The rear roller of a pool robot sweeps the floor behind the intake. This part is its soft working surface, and the owner replaces it when worn.

- Carrier: a rigid tube 50 mm across with a 2 mm wall, 286 mm long. It has twelve 4 mm holes at 21, 63 and 105 mm either side of the middle, in two rows 14 degrees to each side of a line along the tube.
- The floor lies 37.2 mm from the tube's axis when the tracks bear fully. The sweeping surface must still touch in hollows.
- The body arches over the roller at a radius of 47.5 mm.
- It turns at 55 rpm while the robot travels at 0.19 m/s.
- It must not scratch a vinyl liner or hold the robot off its tracks by much force.
- Chlorinated water. One per robot, 100,000 a year.

To be replaced by hand, it is a mat wrapped round the tube with an open seam, not a sleeve. Twelve moulded buttons, six on each side of the seam, push through the tube's holes from outside and hold it without glue or tools.

The mat is 2 mm thick and carries 16 rows of fins out to a radius of 45 mm. That is 7.8 mm past the floor line, for hollows, and 2.5 mm short of the arch. At 55 rpm the tips move at 0.26 m/s against 0.19 m/s of travel, so they wipe rather than just roll.

Fins this long must fold easily. They taper from about 2 mm to 1.1 mm, and slits of 1.8 mm divide each row into 11, so each fin bends alone over a step. The rows are staggered as a shallow chevron, so a whole row doesn't strike at once.

TPE is soft enough for liners, and lets fins and buttons strip out of the mould. How much force folds the fins has to be tested.

The part in CadQuery (millimetres):

```python
"""Rear brush."""

import cadquery as cq

REAR_ROLLER = (50, 143, 45, 16, 11)  # tube diameter, half length, fin tip radius, fins round, fins along; the fins stand out beyond the tracks
TUBE_WALL = 2
SKIN = 2
SLIT = 1.8
BUTTONS = [(place, turn) for place in range(-105, 106, 42) for turn in (-14, 14)]  # of a brush, on both sides of its seam
PLUG_D = 4


def spun(profile):
    """A section (r, z) turned about z."""
    return cq.Workplane("XZ").polyline(profile).close().revolve(360, (0, 0, 0), (0, 1, 0))


def pull_plug(grip):
    """A soft button that is pushed through a wall, which lies from z = 0 to grip."""
    r = PLUG_D / 2 - 0.05
    return spun([(0, -1), (r, -1), (r, grip), (r + 0.7, grip), (r + 0.7, grip + 0.8), (1.2, grip + 3), (0, grip + 3)])


d, half, tip, rows, fins = REAR_ROLLER
root, chevron = d / 2 + SKIN, 1.2
step = (2 * half + SLIT) / fins
fin = (
    cq.Workplane("XY")
    .polyline([(root - 1, -1.1), (tip, -0.55), (tip, 0.55), (root - 1, 1.1)])
    .close()
    .extrude(step - SLIT)
)

skin = spun([(d / 2, -half), (root, -half), (root, half), (d / 2, half)])

for k in range(fins):
    turn = 180 / rows + chevron * (abs(k - fins // 2) - fins // 2 / 2)
    ring = (
        cq.Workplane("XY", origin=(0, 0, k * step - half))
        .polarArray(0, turn, 360, rows)
        .eachpoint(lambda loc: fin.val().moved(loc), True)
    )
    skin = skin.union(ring)

plug = pull_plug(TUBE_WALL + 0.2).rotate((0, 0, 0), (0, 1, 0), -90)
for z, turn in BUTTONS:
    skin = skin.union(plug.translate((d / 2, 0, z)).rotate((0, 0, 0), (0, 0, 1), turn))

skin = skin.cut(cq.Workplane("XY").box(root + 1, SLIT, 2 * half, centered=(False, True, True)))

result = skin
```
